This fixed part of a manual die bonder carries the tool's sideways slide and ends the tool's travel in all three directions. From the front rail's centre, x to the right and y to the back, two rails 9 mm wide and 55 mm long lie along x at y = 0 and 127, with M3 screws 20 mm either side of their middles; supports with M5 threads stand below at (80.5, -4), (74.5, 161), (-45.5, 161) and (-98.5, -9), the cabinet's cross rail stands in front of the plate with its back at y = -17, a friction leaf on the slide rubs on a rear-facing edge at y = 139 from x = 2 to 26, and M4 screws hold hose and wire clips at both sides. A 10 mm post passes through, its centre moving over x = 45 to 60.9 and y = 2.6 to 18.5, and its flange and disc, 28 mm across and 22.3 mm apart, must allow 14.3 mm of lift; each stop takes 8 x 30 = 240 N, indoors, and 100 are made a year.

Rails and stops have to agree with each other, so both rail seats, their threads and the post's opening are milled in one set-up, in 6061 plate.

The front rail lies against the front edge of its 1 mm deep seat. The rear seat leaves 0.5 mm on each side, so that the second rail can be set parallel to the first.

The opening is 25.9 mm square: 15.9 mm of travel and the 10 mm post. Its corners have a radius of 4.5 mm, less than the post's 5 mm, so the post always stops on flat sides. The plate's thickness sets the lift: 22.3 - 8 = 14.3 mm. It also leaves 2 mm on each side of the M4 threads in the edges.

Two horns reach back to the rear supports. Between them the edge is cut back to where the friction leaf rubs. A second opening, 80 x 58 mm, saves 80 x 58 x 8 mm³ of aluminium, about 100 g.

The model, in OpenSCAD:

```openscad
// Deck. The sides of one opening stop the ball joint's post at the ends of X and Y; the other lightens it.
// The front rail's centre is at x = -6.5, y = 43, and z = 0 is the underside.

$fn = 96;

EPS = 0.01;
CLEAR_5 = 5.5;  // clearance hole
TAP_DEPTH_4 = 10;  // blind tapped hole
WAY_LENGTH = 55;
WAY_HOLES = [-20, 20];
WAY_HALF = 4.5;
WAY_EDGE = 1;
WAY_PLAY = 0.5;
CENTRE_X = -6.5;  // of both rails
RAIL_HEAD_Y = 26;  // back of the cabinet's cross rail
RAIL_HOLE = [-113, 65.5];
RATIO = 8;  // of the hand pantograph that moves the post: the hand goes eight times as far
KING = [30, 82];  // the pantograph's fixed point, where pitch and swing axes cross
MAIN_LENGTH = 168;
LEVER_LENGTH = 224;
MAIN_HEADING = 17;
LEVER_HEADING = -99;
MAIN_WAY = [cos(MAIN_HEADING), sin(MAIN_HEADING)];
LEVER_WAY = [cos(LEVER_HEADING), sin(LEVER_HEADING)];
ELBOW = KING + MAIN_WAY * MAIN_LENGTH;  // the hand lever's pivot
TIE_LENGTH = MAIN_LENGTH - MAIN_LENGTH / RATIO;
KNEE = ELBOW - MAIN_WAY * TIE_LENGTH;  // the short link's pivot
JOINT = KNEE + LEVER_WAY * (LEVER_LENGTH / RATIO);  // the ball joint
JOINT_POST_D = 10;
X_RANGE = [-7.2, 8.7];
Y_RANGE = [-14.9, 1];
DECK_T = 8;
FRONT_PILLAR = [74, 39];
PILLAR_X = [-52, 68];
PILLAR_Y = 204;
PILLARS = [FRONT_PILLAR, for (x = PILLAR_X) [x, PILLAR_Y]];
DECK_BLOCK = 16;
DECK_MARGIN = 10;
DECK_SPLAY = 14;
DECK_OPENING = [[-36, 44], [94, 152]];
OPENING_R = 6;
GATE_R = 4.5;
DECK_SCREWS = [each PILLARS, [RAIL_HOLE[0] + DECK_BLOCK / 2, RAIL_HEAD_Y + DECK_BLOCK / 2]];
X_WAY_Y = [43, 170];
X_PLATE_Y = [31.5, 183];
LEAF_GAP = 1;
DECK_SIDES = [PILLAR_X[0] - DECK_MARGIN, PILLAR_X[1] + DECK_MARGIN];
DECK_EDGE_TAPS = [
    [DECK_SIDES[0], 145],  // wires
    [DECK_SIDES[1], 156],  // air
    [DECK_SIDES[1], 180],  // hoses
];
DECK_CLIP = [-50, 180];

function unit(v) = v / norm(v);

// The arc that rounds corner p between its neighbours.
function round_corner(before, p, after, radius) =
    let (
        a = unit(before - p),
        b = unit(after - p),
        half = acos(a * b) / 2,
        centre = p + unit(a + b) * radius / sin(half),
        start = p + a * radius / tan(half) - centre,
        from = atan2(start[1], start[0]),
        turn = sign(cross(b, a)) * (180 - 2 * half),
        steps = ceil($fn * abs(turn) / 360)
    )
    [for (i = [0:steps]) centre + radius * [cos(from + turn * i / steps), sin(from + turn * i / steps)]];

// A profile through corners [u, v, radius].
module outline(points) {
    n = len(points);
    xy = [for (p = points) [p[0], p[1]]];
    polygon([for (i = [0:n - 1])
        each round_corner(xy[(i + n - 1) % n], xy[i], xy[(i + 1) % n], points[i][2])]);
}

// An outline in x and y, extruded from z[0] to z[1].
module plan(points, z) {
    translate([0, 0, z[0]])
        linear_extrude(z[1] - z[0])
            outline(points);
}

// A hole along +z, open at z = 0.
module drill(d, depth) {
    translate([0, 0, -EPS])
        cylinder(d = d, h = depth + EPS);
}

function around(middle, half) = [middle - half, middle + half];

// Two ends, counted from an origin and moved apart by a margin each.
function span(origin, ends, margin) = [origin + ends[0] - margin, origin + ends[1] + margin];

function oblong(u, v, radius) =
    [[u[0], v[0], radius], [u[1], v[0], radius], [u[1], v[1], radius], [u[0], v[1], radius]];

front = RAIL_HEAD_Y + 0.5;
ear = RAIL_HOLE[0] - DECK_BLOCK / 2;
left = DECK_SIDES[0];
right = DECK_SIDES[1];
back = PILLAR_Y + DECK_MARGIN;
drag_edge = X_PLATE_Y[1] - LEAF_GAP;
horn = 2 * DECK_MARGIN;
lug_x = FRONT_PILLAR[0] + DECK_MARGIN;
lug_y = FRONT_PILLAR[1] + DECK_MARGIN;
through = [-EPS, DECK_T + EPS];

difference() {
    plan([
        [ear, front, 3],
        [lug_x, front, 3],
        [lug_x, lug_y, 6],
        [right, lug_y + DECK_SPLAY, 10],
        [right, back, 6],
        [right - horn, back, 6],
        [right - horn - DECK_SPLAY, drag_edge, 8],
        [left + horn + DECK_SPLAY, drag_edge, 8],
        [left + horn, back, 6],
        [left, back, 6],
        [left, front + DECK_BLOCK + DECK_SPLAY, 10],
        [ear, front + DECK_BLOCK, 3],
    ], [0, DECK_T]);

    plan(oblong(span(JOINT[0], X_RANGE, JOINT_POST_D / 2), span(JOINT[1], Y_RANGE, JOINT_POST_D / 2), GATE_R), through);
    plan(oblong(DECK_OPENING[0], DECK_OPENING[1], OPENING_R), through);

    for (at = DECK_SCREWS)
        translate(at) drill(CLEAR_5, DECK_T + EPS);

    // the front rail lies against its edge, and the other is set parallel to it
    for (i = [0, 1]) {
        y = X_WAY_Y[i];
        play = [0, WAY_PLAY][i];
        plan(oblong(around(CENTRE_X, WAY_LENGTH / 2 + 5), [y - WAY_HALF - play, y + WAY_HALF + WAY_PLAY], 4.2),
             [DECK_T - WAY_EDGE, DECK_T + EPS]);
        for (along = WAY_HOLES)
            translate([CENTRE_X + along, y]) drill(3, DECK_T + EPS);
    }

    translate(DECK_CLIP) drill(4, DECK_T + EPS);

    for (at = DECK_EDGE_TAPS)
        translate([at[0], at[1], DECK_T / 2])
            rotate([0, at[0] < 0 ? 90 : -90, 0])
                drill(4, TAP_DEPTH_4);
}
```
